This part closes a pocket cigar cutter's housing from behind. Coordinates start at the housing's centre: x across, y up, z backward from the joint.

- A 25.4 mm cigar passes at y 4.3.
- A blade 36.2 × 0.8 mm slides along the joint; its upper end travels from y 23.4 to 11.9.
- A second blade, as wide and as thick, lies against it in the front half and slides up over this part's upper end wall. Its grip rests 0.5 mm above that wall when the cutter is locked.
- Two 2 mm pins at x ±15.9, z 3.2 are held here by knurled heads, 2.15 mm across and 2.4 mm long, pressed into the upper end wall, with 3.4 mm springs seated at y 23.8, lugs 3.5 mm wide reaching z 5, and 4 mm buffers ending at y −12.7.
- A latch 1.52 mm thick at y −15.5 has feet at x 8.4 to 15.2, reaching z 1, and fingers 3.3 mm wide at x ±11.8, reaching z 3.3. Stop it after 2.2 mm, under 100 N. Its 4.5 mm springs are 4.5 mm long at rest, behind the feet.
- The front half has 2.3 mm locating holes at (±20.3, 11) and M1.6 threads at (±20.2, ±20), for 8 mm screws engaging 3.3 mm.

Yearly need: 50,000.

The latch sets the deepest feature. Its springs start at z 1 and are 4.5 mm long, so their pockets are 5.5 mm deep. The fingers start at z 3.3 and land on the same floors after exactly 2.2 mm. A shell 6.5 mm deep leaves 1 mm of zinc there; 50 N per finger, on a tip that is flat over 1.7 × 1.52 mm, shears it at about 8 MPa.

It is a zinc die casting, made in one straight pull. The blade's slideway is milled 0.82 mm deep, because draft can't guide a flat blade, and the pin holes are drilled through the upper end wall.

Two cast pegs, 2 mm across and 1.5 mm long, locate it on the front half. The screw heads seat at z 4.7, so an 8 mm screw reaches 3.3 mm into the front threads, and its 1.6 mm head lies 0.2 mm below the back face.

Heavy places beside and below the latch are cored out. The outside is powder coated, with slideway and holes masked.

CAD program (FreeCAD, mm):

```python
"""Rear shell."""

import math
import FreeCAD as App
import Part
from FreeCAD import Vector

outer_draft, core_draft = 1.5, 2
wall, rib, end_wall, root_r, core_r = 1.2, 1.3, 1.5, 0.4, 0.8
waist, bulge, wave_r = 21.3, 23, 45
shell_corner, arch_foot, arch_top = (22.2, 26.2), (10.8, 26.7), 30.4
corner_r, shell_edge_r = 0.7, 0.5
window_w, window_l, window_y, window_chamfer = 26.2, 33, 7.7, 0.7
shell_t = 6.5  # each half
floor = shell_t - wall
bed_w, bed_end, bed_r, bed_relief = 36.4, 23.8, 3.25, 0.05  # milled slideway of a blade
lane_x, lane_w, lane_r = 15.9, 4, 0.5  # channel of an opening spring
side_core_x, side_core_d = 18.9, 3.2
peg_d = 2
peg_h = 1.5
peg_x = 20.3
peg_y = 11
shell_screw_x, shell_screw_y, shell_screw_seat = 20.2, 20, 4.7
shell_screw_hole_d, shell_screw_recess_d = 2.35, 3.5  # for ISO 4762 M1.6
stroke = 11
blade_t = 0.8
blade_play = 0.04
bed_depth = blade_t + blade_play / 2
slot_play = 0.3
button_y = -15.5
button_travel = 2.2
pawl_t = 1.52
pawl_play = 0.25
foot_in = 8.4
foot_out = 15.2
foot_back = -1
finger_x, pocket_d, pocket_depth = (foot_in + foot_out) / 2, 5.2, 5.5  # of a latch spring
opening_spring = dict(wire=0.33, outer=3.4, active_coils=33, free_length=45.5, fitted_length=15)
pin_z = 3.2
pin_head_l = 2.4
pin_hole_d = 2.05
lug_l = 4
buffer_l = 6.5
lug_y = opening_spring["fitted_length"] + lug_l / 2 - bed_end
lane_end = lug_y + lug_l / 2 + stroke + buffer_l


def lean(depth, angle=core_draft):
    return depth * math.tan(math.radians(angle))


def pair(body, x, y=0):
    return body.translated(Vector(-x, y, 0)).fuse(body.translated(Vector(x, y, 0)))


def belt(discs, inset=0):
    """A smooth closed wire counterclockwise round discs (x, y, r); a negative r bends it inward."""
    angles = []
    for (x1, y1, r1), (x2, y2, r2) in zip(discs, discs[1:] + discs[:1]):
        dx, dy = x2 - x1, y2 - y1
        angles.append(math.atan2(dy, dx) - math.acos(round((r1 - r2) / math.hypot(dx, dy), 12)))
    arcs = []
    for i, (x, y, r) in enumerate(discs):
        start = angles[i - 1]
        turn = (angles[i] - start) % (2 * math.pi)
        if r < 0:
            turn -= 2 * math.pi
        arcs.append(
            [
                Vector(x + (r - inset) * math.cos(a), y + (r - inset) * math.sin(a), 0)
                for a in (start, start + turn / 2, start + turn)
            ]
        )
    edges = []
    for i, arc in enumerate(arcs):
        last = arcs[i - 1][2]
        if last.distanceToPoint(arc[0]) > 1e-6:
            edges.append(Part.LineSegment(last, arc[0]).toShape())
        edges.append(Part.Arc(*arc).toShape())
    return Part.Wire(edges)


def rounded_rect(w, l, r):
    x, y = w / 2 - r, l / 2 - r
    return [(x, -y, r), (x, y, r), (-x, y, r), (-x, -y, r)]


def straight(discs, height):
    return Part.Face(belt(discs)).extrude(Vector(0, 0, height))


def round_top(body, r):
    top = max(body.Faces, key=lambda f: f.CenterOfMass.z)
    return body.makeFillet(r, top.Edges)


def drafted(discs, height, angle=core_draft, top_r=0):
    """A prism on the parting plane that narrows as it rises, with a rounded top edge."""
    top = belt(discs, lean(height, angle)).translated(Vector(0, 0, height))
    prism = Part.makeLoft([belt(discs), top], True, True)
    return round_top(prism, top_r) if top_r else prism


def round_core(d, depth, top_r=0, angle=core_draft):
    core = Part.makeCone(d / 2, d / 2 - lean(depth, angle), depth)
    return round_top(core, top_r) if top_r else core


def counterbore(d, seat):
    """A screw head's recess, d across at its seat and wider toward the face."""
    return round_core(d, shell_t, angle=-core_draft).translated(Vector(0, 0, seat))


def end_line(depth):
    """A point and the direction of the line from arch foot to corner, moved inward by depth."""
    foot = Vector(*arch_foot, 0)
    along = (Vector(*shell_corner, 0) - foot).normalize()
    return foot + Vector(along.y, -along.x, 0) * depth, along


def end_disc(disc, r, depth=0):
    """The disc that rounds the corner between another disc and the end line."""
    x, y, disc_r = disc
    base, along = end_line(depth + r)
    gap = Vector(x, y, 0) - base
    off = gap.x * along.y - gap.y * along.x
    centre = base + along * (gap.dot(along) + math.sqrt((disc_r - r) ** 2 - off**2))
    return centre.x, centre.y, r


def ring(below, right, above):
    """Discs symmetric about the y axis."""
    return [below] + right + [above] + [(-x, y, r) for x, y, r in reversed(right)]


def flipped(discs):
    return [(x, -y, r) for x, y, r in reversed(discs)]


arch_rise = arch_top - arch_foot[1]
arch_r = (arch_foot[0] ** 2 + arch_rise**2) / (2 * arch_rise)
arch_y = arch_top - arch_r


def shell_outline():
    """The closed outline with rounded corners."""
    turn = math.acos(1 - (bulge - waist) / (2 * wave_r))
    hx, hy = waist + wave_r * (1 - math.cos(turn)), wave_r * math.sin(turn)
    outward = Vector(math.cos(turn), -math.sin(turn), 0)
    reach = Vector(*shell_corner, 0) - Vector(hx, hy, 0)
    shoulder_r = -reach.dot(reach) / (2 * reach.dot(outward))
    shoulder = (hx - shoulder_r * outward.x, hy - shoulder_r * outward.y, shoulder_r)
    arch = (0, arch_y, arch_r)
    quarter = [shoulder, end_disc(shoulder, corner_r), end_disc(arch, -corner_r)]
    return ring(
        (0, -arch_y, arch_r),
        flipped(quarter) + [(waist + wave_r, 0, -wave_r)] + quarter,
        arch,
    )


rounded_outline = shell_outline()
window_half = (window_l - window_w) / 2
window = [
    (0, window_y - window_half, window_w / 2),
    (0, window_y + window_half, window_w / 2),
]

# the latch bosses are left standing about the latch springs' axes
boss_w = pocket_d + 2 * wall
boss_l = foot_out - foot_in + 2 * (slot_play + wall)
core_x = lane_x - rib - lane_w / 2 - core_r
window_wall_r = window_w / 2 + wall
window_corner = math.sqrt((window_wall_r + core_r) ** 2 - core_x**2)
core_arch = (0, arch_y, arch_r - end_wall)
base, along = end_line(end_wall + core_r)
core_end = [
    (core_x, base.y + along.y * (core_x - base.x) / along.x, core_r),
    end_disc(core_arch, -core_r, end_wall),
]
upper_core = ring(
    (0, window_y + window_half, -window_wall_r),
    [(core_x, window_y + window_half + window_corner, core_r)] + core_end,
    core_arch,
)
lower_core = ring(
    (0, -arch_y, arch_r - end_wall),
    flipped(core_end)
    + [
        (core_x, button_y - boss_w / 2 - core_r, core_r),
        (finger_x - (boss_l - boss_w) / 2, button_y, -boss_w / 2),
        (core_x, button_y + boss_w / 2 + core_r, core_r),
        (core_x, window_y - window_half - window_corner, core_r),
    ],
    (0, window_y - window_half, -window_wall_r),
)

# The slideway of the shell's own blade, and a shallow relief for the other blade.
bed_l = 4 * shell_corner[1]
blade_bed = straight(rounded_rect(bed_w, bed_l, bed_r), bed_depth).translated(
    Vector(0, bed_end - bed_l / 2, 0)
)
relief = Part.makeBox(bed_w, bed_l, bed_relief, Vector(-bed_w / 2, -bed_l / 2, 0))

# Their drafted walls pinch the buffers, which stay in when a shell is turned over.
spring_lane = drafted(
    rounded_rect(lane_w, lane_end + bed_end + 2 * lean(floor), lane_r), floor, top_r=root_r
)

# Through the end wall that the shell's own blade closes toward, where its springs seat. The other blade's grip covers them.
pin_hole = Part.makeCylinder(
    pin_hole_d / 2, pin_head_l + 2, Vector(0, bed_end - 1, pin_z), Vector(0, 1, 0)
)

shell = (
    drafted(rounded_outline, shell_t, outer_draft, shell_edge_r)
    .cut(straight(window, bed_depth))
    .cut(drafted(window, shell_t, -outer_draft).translated(Vector(0, 0, bed_depth)))
)
top = max(shell.Faces, key=lambda f: f.CenterOfMass.z)
window_edges = [w for w in top.Wires if not w.isSame(top.OuterWire)][0].Edges
shell = (
    shell.makeChamfer(window_chamfer, window_edges)
    .cut(blade_bed)
    .cut(relief)
    .cut(drafted(upper_core, floor, top_r=root_r))
    .cut(drafted(lower_core, floor, top_r=root_r))
    .cut(pair(spring_lane, lane_x, (bed_end - lane_end) / 2))
    .cut(pair(pin_hole, lane_x))
)

core_top = button_y - pocket_d / 2 - rib
corner_core = drafted(rounded_rect(lane_w, bed_end + core_top, core_r), floor, top_r=root_r)
pawl_depth = button_travel - foot_back + slot_play
pawl_slot = drafted(
    rounded_rect(
        2 * (foot_out - finger_x + slot_play), pawl_t + pawl_play + lean(pawl_depth), root_r
    ),
    pawl_depth,
    core_draft / 2,
)
peg = round_core(peg_d, peg_h, root_r).mirror(Vector(0, 0, 0), Vector(0, 0, 1))
shell = (
    shell.cut(pair(corner_core, lane_x, (core_top - bed_end) / 2))
    .cut(pair(round_core(side_core_d, floor, root_r), side_core_x, button_y))
    .cut(pair(pawl_slot, finger_x, button_y))
    .cut(pair(round_core(pocket_d, pocket_depth), finger_x, button_y))
    .fuse(pair(peg, peg_x, peg_y))
)
for y in (-shell_screw_y, shell_screw_y):
    shell = shell.cut(pair(round_core(shell_screw_hole_d, shell_screw_seat), shell_screw_x, y))
    shell = shell.cut(pair(counterbore(shell_screw_recess_d, shell_screw_seat), shell_screw_x, y))

result = shell.removeSplitter()
Part.show(result)
```
